- Job: in a desk stapler, carry the front ends of two steel forks that stop the sinking paper platform, and pass their load to the side walls of the base.
- Datum: top of the base's floor, middle of the stapler; y across, z up.
- Base walls: inner faces at y = ±40, steel, 1.5 mm thick.
- Forks: 2 mm steel, y = 19 to 21 on each side; their ends are 9 mm high with the underside at z = 6.5.
- Load: up to 260 N down from each fork.
- A waste tray is pushed in from below in the middle: y = ±18, top at z = 12.5.
- The platform's side walls, y = 38.2 to 39.8, come down to z = 10. Its front comes down to z = 33.
- Indoors, paper dust. 40,000 a year.

Two forks must reach the walls across a tray that needs the middle free, so the part is an arch. It is a flat blank of 2 mm S355, welded in and painted with the base; with no bends it needs only a simple die.

Each fork lies on a ledge 2.4 mm wide at z = 6.5, in a notch with 0.2 mm of room above it. The legs stand 0.7 mm clear of the tray. The feet meet the walls from z = 2 to 8.5: the lower limit clears the bend of the base, the upper one the sinking platform walls. Above the feet the sides slope inward for the same reason.

The roof is the weakest section, 10.8 mm deep. With 260 N at 20 mm from each wall it bends with 260 x 20 / 39 mm³ = 133 MPa, well inside S355.

The part in OpenSCAD (millimetres):

```openscad
// Cross plate.
//
// Drawn in its place in the stapler: z = 0 lies 5.5 mm below the top of the
// base's floor, and x runs back from the stapler's front.

$fn = 96;

MEDIUM = 1.5;
HEAVY = 2;
FORK_W = 21;
BASE_W = 41.5;
BASE_Z = 4;
FLOOR = BASE_Z + MEDIUM;
CROSS_X = 139;
CROSS_Z = [12, 21];
CROSS_TOP = 32;
TRAY_W = 18;

wall = BASE_W - MEDIUM;
ledge = CROSS_Z[0];
roof = CROSS_Z[1];
half = [
    [FORK_W + 0.1, roof + 0.2, 0.6],
    [FORK_W + 0.1, ledge, 0],
    [TRAY_W + 0.7, ledge, 0.5],
    [TRAY_W + 0.7, FLOOR + 2, 0.6],
    [wall, FLOOR + 2, 0.6],
    [wall, 14, 0.6],
    [wall - 4, 14, 0.6],
    [wall - 10, CROSS_TOP, 6],
];

function unit(v) = v / norm(v);

// The arc of radius r that rounds corner p between its neighbours a and b.
function arc(a, p, b, r) =
    let (
        u = unit(a - p),
        v = unit(b - p),
        middle = unit(u + v),
        angle = acos(u * v),
        centre = p + middle * r / sin(angle / 2),
        sweep = sign(cross(u, v)) * (180 - angle),
        start = atan2(-middle.y, -middle.x) + sweep / 2,
        steps = ceil($fn * abs(sweep) / 360)
    )
    [for (i = [0 : steps])
        let (t = start - sweep * i / steps)
        centre + r * [cos(t), sin(t)]];

// A polygon; a corner's third number is its radius.
module outline(corners) {
    n = len(corners);
    points = [for (c = corners) [c.x, c.y]];
    polygon([
        for (i = [0 : n - 1])
            let (r = corners[i][2])
            each r > 0
                ? arc(points[(i + n - 1) % n], points[i], points[(i + 1) % n], r)
                : [points[i]]
    ]);
}

module plate() {
    other_half = [for (i = [len(half) - 1 : -1 : 0])
        [-half[i].x, half[i].y, half[i][2]]];
    translate([CROSS_X - HEAVY / 2, 0, 0])
        rotate([90, 0, 90])
            linear_extrude(HEAVY)
                outline(concat(half, other_half));
}

plate();
```
